This is the frame of a small servo, between a bottom cover and a top case. Datum: centre of the lower seam, z up; the upper seam is at z = 21.2. Outline 40.8 x 20.1 mm.

- Motor, 17 x 18 mm, below its face at z = 14.9, x = 10.25: boss 4.5 x 1.2, face holes 2.2 and 1.6 at y = -5 and 5. Its 3.8 mm pinion reaches z = 19.4.
- Angle sensor, 11 x 10 x 4.4, same face height, x = -10.3: bush 4.2, shaft 3 rising through.
- Bearing bore 5 mm around that shaft, z = 22.1 to 24.6, 65 N sideways.
- Gear pins, 1.5 mm: at x = 0.95, foot below z = 18, 70 N shared with the top case; at x = 10.25, foot below z = 24.
- A 15.9 mm wheel on the first pin meshes with the pinion at z = 18 to 19. A wheel with a 7.2 mm bore surrounds the second foot from z = 19.4.
- Board top at z = -3.1, holes 1.4 at (-8.3, -6.7) and (-12.3, 6.7).
- Four 2 mm through screws at (±18, ±7.65).
- Soft lead neck, 6.8 x 3.7, centred on the seam at x = -20.4.
- 100,000 a year.

Everything hangs on one deck, so that a single moulding places the foot of every axis. ABS shrinks little and evenly. The mould parts at the lower rim, and its core forms the motor room.

The deck is 1.2 mm thick. A hood, 6.5 mm across, covers the motor pinion, open on the side of its wheel. Its 4.52 mm bore centres the motor, and its roof carries the foot of the second pin. Both pins are pressed 2.4 mm deep into 1.48 mm holes.

The bearing sits on a hollow 4.99 mm spigot. 65 N at half its length bends the root at about 8 MPa, and three ribs tie the boss below it to the walls.

Two unequal pegs let the motor seat one way only, and a cradle rib backs its can. Two hooks, 1.2 mm thick, snap under the sensor. Windows through the deck let the mould form their barbs without slides. Two ribbed posts end in 1.3 mm dowels for the board. A notch in the lower rim squeezes the lead's neck.

CAD program (CadQuery, mm):

```python
"""Middle case. The lower seam is at z = 6 here, so each z is 6 more than in the brief."""

import math
import cadquery as cq

LENGTH, WIDTH, CORNER_R = 40.8, 20.1, 0.6
WALL = 1.2
DRAFT = 0.5  # leaves a step of 0.2 at the upper seam
LOW_SEAM = 6
HIGH_SEAM = 27.2
EDGE_R = 0.2
INSIDE_R = 0.35
LIP_INSET, LIP_T, LIP_H, LIP_PLAY, LIP_LEAD = 0.7, 0.65, 0.6, 0.1, 5  # lapped seams
SCREW_PITCH_X, SCREW_PITCH_Y, POST_R = 36, 15.3, 2.05
SCREW_HOLE = 2.4
SCREW_WAIST = 2.2
LEAD_IN, TAPER = 0.3, 0.1  # chamfer of holes; draft of short round walls, on the radius
PRESS = 0.1
PIN_PRESS = 0.02
SLIP = 0.1
CLOSE = 0.01
STAGE_1_FACE, STAGE_1_CENTRES = 1, 9.3
STAGE_2_FACE = 1.8
STAGE_4_CENTRES = 11.25
OUTPUT_X = -10.3
MIDDLE_X = OUTPUT_X + STAGE_4_CENTRES
MOTOR_X = MIDDLE_X + STAGE_1_CENTRES  # the centre distances are held to 0.055 in the moulds of deck and top case
DECK, UNIT_SEAT = 23.6, 20.9  # top of the deck; faces of motor and potentiometer
END_FLOAT = 0.25
GAP = 0.4
GEAR_1_Z = DECK + GAP
GEAR_2_Z = GEAR_1_Z + STAGE_1_FACE + GAP
GEAR_3_Z = GEAR_2_Z + STAGE_2_FACE + GAP
OUTPUT_Z = GEAR_3_Z + GAP / 2
PIN_D = 1.5
MIDDLE_PIN_L = 16
END_PIN_L = 10
PIN_TOP = 37.6
PIN_BOSS_D = 3.5
HOOD_D, HOOD_ROOF, HOOD_TOP, HOOD_BOSS_TOP = 6.5, 25.9, 27.2, 30  # over the motor pinion
HOOD_BORE, HOOD_BORE_TOP = 4.52, 4.45  # centres the motor's boss
HOOD_WINDOW_R = 8.3
HOOD_BOSS_R = 7.85
RIB_W, DECK_RIB_ROOT, DECK_RIB_END, DECK_RIB_H = 0.9, 3.2, 1, 3.7
LOWER_BEARING = (5, 8, 2.5)
RACE_T = 0.55
LOWER_BEARING_Z = OUTPUT_Z + LEAD_IN
MOTOR_D = 17
MOTOR_L = 18
MOTOR_BOSS_D = 4.5
PEG_PITCH = 10
PEG_H = 1.2
PEG_HOLES = [(-PEG_PITCH / 2, 2.2), (PEG_PITCH / 2, 1.6)]  # y, diameter; the larger is on the side of the plus tab, so the motor seats one way only
CRADLE_Z, CRADLE_T, CRADLE_W = 13, 1.1, 11
POT_L, POT_W, POT_H, POT_BUSH_D, POT_BUSH_H = 11, 10, 4.4, 4.2, 1.8
POT_SHAFT_D = 3
HOOK_OFFSET, HOOK_W, HOOK_T, HOOK_BARB, HOOK_NOSE, HOOK_WINDOW = 3.1, 3, 1.2, 0.5, 1.4, 1.2
HOOK_Z = UNIT_SEAT - POT_H - 0.15  # top of the barbs
FENCE_PITCH, FENCE_H = 7.8, 3.5
HOOK_LEAN = 0.02  # draft of the hooks, per millimetre
BOARD_T = 0.8
BOARD_Z = UNIT_SEAT - MOTOR_L - BOARD_T
STANDOFF_OFFSET, STANDOFF_Y, STANDOFF_D, STANDOFF_TIP_D, STANDOFF_RIB = 2, 6.7, 2.6, 2.2, 1.1  # two posts that locate the board
DOWEL_D = 1.3
DOWEL_L = 1.3
CABLE_NOTCH = (6.6, 3.4)
NECK_L = LIP_INSET + LIP_T
SCREWS = [(x * SCREW_PITCH_X / 2, y * SCREW_PITCH_Y / 2) for x in (-1, 1) for y in (-1, 1)]
HOOKS = [(OUTPUT_X + side * HOOK_OFFSET, side) for side in (-1, 1)]
STANDOFFS = [(OUTPUT_X - side * STANDOFF_OFFSET, side * STANDOFF_Y) for side in (-1, 1)]


def level(z, x=0):
    return cq.Workplane("XY", origin=(x, 0, z))


def rounded(length, width, radius):
    return cq.Sketch().rect(length, width).vertices().fillet(radius).reset()


def corner_cut(length, width, radius, z):
    """A rectangle whose corners are cut back round the four case screws."""
    outline = (
        cq.Sketch()
        .rect(length, width)
        .rarray(SCREW_PITCH_X + WIDTH - 2 * radius, SCREW_PITCH_Y + WIDTH - 2 * radius, 2, 2)
        .face(rounded(WIDTH, WIDTH, radius), mode="s")
        .reset()
    )
    return level(z).placeSketch(outline)


def room(inset, z):
    """The inside of the case between its walls and corner posts."""
    return corner_cut(LENGTH - 2 * inset, WIDTH - 2 * inset, POST_R, z)


def hollow(outline, depth):
    """A drafted room that runs up or down from its outline and is rounded at its floor."""
    return outline.extrude(depth, taper=DRAFT).faces(">Z" if depth > 0 else "<Z").edges().fillet(INSIDE_R)


def lips(z):
    """The four lips that locate the next piece of the case."""
    short = 2 * (POST_R + 2 * LIP_PLAY)
    x, y = (LENGTH - LIP_T) / 2 - LIP_INSET, (WIDTH - LIP_T) / 2 - LIP_INSET
    return (
        level(z)
        .pushPoints([(0, -y), (0, y)])
        .rect(SCREW_PITCH_X - short, LIP_T)
        .extrude(LIP_H, taper=LIP_LEAD)
        .pushPoints([(-x, 0), (x, 0)])
        .rect(LIP_T, SCREW_PITCH_Y - short)
        .extrude(LIP_H, taper=LIP_LEAD)
    )


def cable_notch():
    """The opening that squeezes the neck of the strain relief, half in the middle case and half in the bottom cover."""
    return (
        cq.Workplane("YZ", origin=(-LENGTH / 2, 0, LOW_SEAM))
        .rect(*CABLE_NOTCH)
        .extrude(NECK_L)
        .edges("|X")
        .fillet(CORNER_R)
    )


def cone(x, y, z, start_r, end_r, height):
    """A round wall or bore that runs up or down from its start at z."""
    return cq.Solid.makeCone(
        start_r, end_r, abs(height), cq.Vector(x, y, z), cq.Vector(0, 0, math.copysign(1, height))
    )


def funnel(x, z, d, upward):
    """The lead-in of a hole of diameter d that runs up or down from z."""
    wide, narrow = d / 2 + LEAD_IN, d / 2 - LEAD_IN
    return cone(x, 0, z, wide, narrow, 2 * LEAD_IN if upward else -2 * LEAD_IN)


def make_hood():
    """The hood over the motor pinion, open toward gear 1, with the boss for the foot of the end pin."""

    def flatted(d, flat_x, bottom, top):
        r, x = d / 2, flat_x - MOTOR_X
        y = math.sqrt(r**2 - x**2)
        return (
            level(bottom, MOTOR_X)
            .moveTo(x, -y)
            .threePointArc((r, 0), (x, y))
            .close()
            .extrude(top - bottom, taper=2 * DRAFT)
        )

    hood = flatted(HOOD_D, MIDDLE_X + HOOD_WINDOW_R, DECK, HOOD_TOP)
    return hood.union(flatted(PIN_BOSS_D, MIDDLE_X + HOOD_BOSS_R, HOOD_ROOF, HOOD_BOSS_TOP))


def hook_patch(hook, inner, outer, rise):
    """A level section of a hook or of its window, from inner to outer beside the potentiometer and rise above the barb."""
    x, side = hook
    y = side * (POT_W / 2 + LIP_PLAY + (inner + outer) / 2)
    return (
        cq.Workplane("XY", origin=(x, y, HOOK_Z + rise))
        .rect(HOOK_W + 2 * HOOK_LEAN * rise, outer - inner)
        .val()
    )


def make_hook(hook):
    """An arm whose barb snaps under the potentiometer."""
    rise = DECK - WALL - HOOK_Z
    arm = cq.Solid.makeLoft(
        [hook_patch(hook, 0, HOOK_T, 0), hook_patch(hook, HOOK_LEAN * rise, HOOK_T + HOOK_LEAN * rise, rise)], True
    )
    barb = cq.Solid.makeLoft(
        [
            hook_patch(hook, -HOOK_BARB, HOOK_T, 0),
            hook_patch(hook, EDGE_R, HOOK_T - HOOK_LEAN * HOOK_NOSE, -HOOK_NOSE),
        ],
        True,
    )
    return cq.Workplane(obj=arm).union(cq.Workplane(obj=barb))


def make_hook_window(hook):
    """The way through the deck by which the mould forms a barb."""
    rise = DECK - HOOK_Z
    return cq.Solid.makeLoft(
        [hook_patch(hook, -HOOK_WINDOW, 0, 0), hook_patch(hook, -HOOK_WINDOW - HOOK_LEAN * rise, HOOK_LEAN * rise, rise)],
        True,
    )


def make_fences():
    """Four ribs under the deck whose round noses press on the potentiometer, so that it cannot turn."""
    nose = (POT_L - PRESS) / 2
    fences = level(DECK - WALL)
    for start, end in ((WALL - LENGTH) / 2, OUTPUT_X - nose), (OUTPUT_X + nose, MOTOR_X - (MOTOR_D - RIB_W) / 2):
        fences = (
            fences.pushPoints([((start + end) / 2, side * FENCE_PITCH / 2) for side in (-1, 1)])
            .slot2D(end - start, RIB_W)
            .extrude(-FENCE_H, taper=DRAFT)
        )
    return fences.faces("<Z").edges().chamfer(EDGE_R)


def make_spigot():
    """The top of the deck's boss, on which the lower bearing slides without shake."""
    bore, _, width = LOWER_BEARING
    return (
        level(LOWER_BEARING_Z, OUTPUT_X)
        .circle((bore - CLOSE) / 2)
        .extrude(width)
        .faces(">Z")
        .edges()
        .chamfer(LEAD_IN)
    )


def make_standoffs():
    """Two posts from the deck down to the board, each tied to its side wall by a rib and ending in a pointed dowel."""
    under, board = DECK - WALL, BOARD_Z + BOARD_T
    rib_l = (WIDTH - WALL) / 2 - STANDOFF_Y
    posts = (
        level(under)
        .pushPoints([(x, y + math.copysign(rib_l / 2, y)) for x, y in STANDOFFS])
        .rect(STANDOFF_RIB, rib_l)
        .extrude(LOW_SEAM + 2 * LIP_H - under, taper=DRAFT)
    )
    for x, y in STANDOFFS:
        posts = posts.union(cone(x, y, board, STANDOFF_TIP_D / 2, STANDOFF_D / 2, under - board))
    dowels = level(board).pushPoints(STANDOFFS).circle(DOWEL_D / 2).extrude(-DOWEL_L)
    return posts.union(dowels.faces("<Z").edges().chamfer(LEAD_IN))


under, waist = DECK - WALL, (LOW_SEAM + HIGH_SEAM) / 2
motor_room = hollow(room(WALL, LOW_SEAM + LIP_H), under - LOW_SEAM - LIP_H)
gear_well = hollow(room(LIP_INSET + LIP_T, HIGH_SEAM), DECK - HIGH_SEAM)
boss_top, collar_r, reach = LOWER_BEARING_Z + LOWER_BEARING[2], (LOWER_BEARING[0] - SLIP) / 2 + RACE_T, WIDTH / 2 - WALL

case = level(LOW_SEAM).placeSketch(rounded(LENGTH, WIDTH, CORNER_R)).extrude(HIGH_SEAM - LOW_SEAM, taper=DRAFT)

# Rebate, motor room, gear well and lips
case = (
    case.cut(room(LIP_INSET - LIP_PLAY, LOW_SEAM).extrude(LIP_H + 2 * LIP_PLAY))
    .cut(motor_room)
    .cut(gear_well)
    .union(lips(HIGH_SEAM))
    .cut(cable_notch())
)

# On the deck: the boss of the lower bearing, tied to three walls by ribs, the thrust boss of gear 1 and the hood
rib = [
    (0, -DECK_RIB_ROOT / 2),
    (reach, -DECK_RIB_END / 2),
    (reach, DECK_RIB_END / 2),
    (0, DECK_RIB_ROOT / 2),
    (0, -DECK_RIB_ROOT / 2),
]
ribs = cq.Sketch().circle(collar_r)
for angle in (90, 180, 270):
    ribs = ribs.polygon(rib, angle)
rib_roots = cq.selectors.BoxSelector((-collar_r, -collar_r, -1), (collar_r / 2, collar_r, 1))
ribs = ribs.clean().vertices(rib_roots).fillet(WALL).reset()
case = (
    case.union(level(DECK, OUTPUT_X).placeSketch(ribs).extrude(DECK_RIB_H, taper=DRAFT))
    .union(cone(OUTPUT_X, 0, DECK, collar_r - TAPER / 2, collar_r - 1.5 * TAPER, LOWER_BEARING_Z - DECK))
    .union(make_spigot())
    .union(level(DECK, MIDDLE_X).circle(PIN_BOSS_D / 2).extrude(GEAR_1_Z - DECK))
    .union(make_hood())
)

# Under the deck: seats of motor and potentiometer, tied by a rib
seats = (
    level(under)
    .rect(LENGTH - 2 * WALL, RIB_W)
    .extrude(UNIT_SEAT - under, taper=2 * DRAFT)
    .pushPoints([(OUTPUT_X, 0), (MOTOR_X, 0)])
    .circle(MOTOR_BOSS_D / 2 + WALL)
    .extrude(UNIT_SEAT - under, taper=2 * DRAFT)
    .pushPoints([(MIDDLE_X, 0), *[(MOTOR_X, y) for y, _ in PEG_HOLES]])
    .circle(PIN_BOSS_D / 2)
    .extrude(UNIT_SEAT - under, taper=2 * DRAFT)
)
case = case.union(seats)
for y, hole in PEG_HOLES:
    case = case.union(cone(MOTOR_X, y, UNIT_SEAT, (hole - SLIP) / 2, (hole - SLIP) / 2 - TAPER, -PEG_H))

# Cradle of the motor
cradle_r, cradle_y = MOTOR_D / 2 + SLIP, CRADLE_W / 2
inner_x = math.sqrt(cradle_r**2 - cradle_y**2)
outer_x = math.sqrt((cradle_r + CRADLE_T) ** 2 - cradle_y**2)
cradle = (
    level(under, MOTOR_X)
    .moveTo(-inner_x, -cradle_y)
    .threePointArc((-cradle_r, 0), (-inner_x, cradle_y))
    .lineTo(-outer_x, cradle_y)
    .threePointArc((-cradle_r - CRADLE_T, 0), (-outer_x, -cradle_y))
    .close()
    .extrude(CRADLE_Z - under, taper=1.5 * DRAFT)
)
case = case.union(cradle)

# Fences and hooks of the potentiometer and posts of the board
case = case.union(make_fences())
for hook in HOOKS:
    case = case.union(make_hook(hook))
case = case.union(make_standoffs())
for hook in HOOKS:
    case = case.cut(make_hook_window(hook))

# Bores for the potentiometer and the motor, and press seats of the two pins
case = (
    case.cut(level(UNIT_SEAT, OUTPUT_X).circle((POT_BUSH_D + SLIP) / 2).extrude(POT_BUSH_H + END_FLOAT))
    .cut(cone(OUTPUT_X, 0, UNIT_SEAT, POT_SHAFT_D / 2 + 2.5 * TAPER, POT_SHAFT_D / 2 + 1.5 * TAPER, boss_top - UNIT_SEAT))
    .cut(funnel(OUTPUT_X, UNIT_SEAT, POT_BUSH_D + SLIP, True))
    .cut(cone(MOTOR_X, 0, UNIT_SEAT, HOOD_BORE / 2, HOOD_BORE_TOP / 2, HOOD_ROOF - UNIT_SEAT))
    .cut(funnel(MOTOR_X, UNIT_SEAT, HOOD_BORE, True))
)
for x, mouth, pin_l in (MIDDLE_X, GEAR_1_Z, MIDDLE_PIN_L), (MOTOR_X, HOOD_BOSS_TOP, END_PIN_L):
    case = case.cut(level(mouth, x).circle((PIN_D - PIN_PRESS) / 2).extrude(-(mouth - PIN_TOP + pin_l)))
    case = case.cut(funnel(x, mouth, PIN_D - SLIP, False))

# Screw holes, each from two core pins that meet half way
for x, y in SCREWS:
    case = case.cut(cone(x, y, waist, SCREW_WAIST / 2, SCREW_HOLE / 2, HIGH_SEAM - waist))
    case = case.cut(cone(x, y, waist, SCREW_WAIST / 2, SCREW_HOLE / 2, LOW_SEAM - waist))

result = case
```
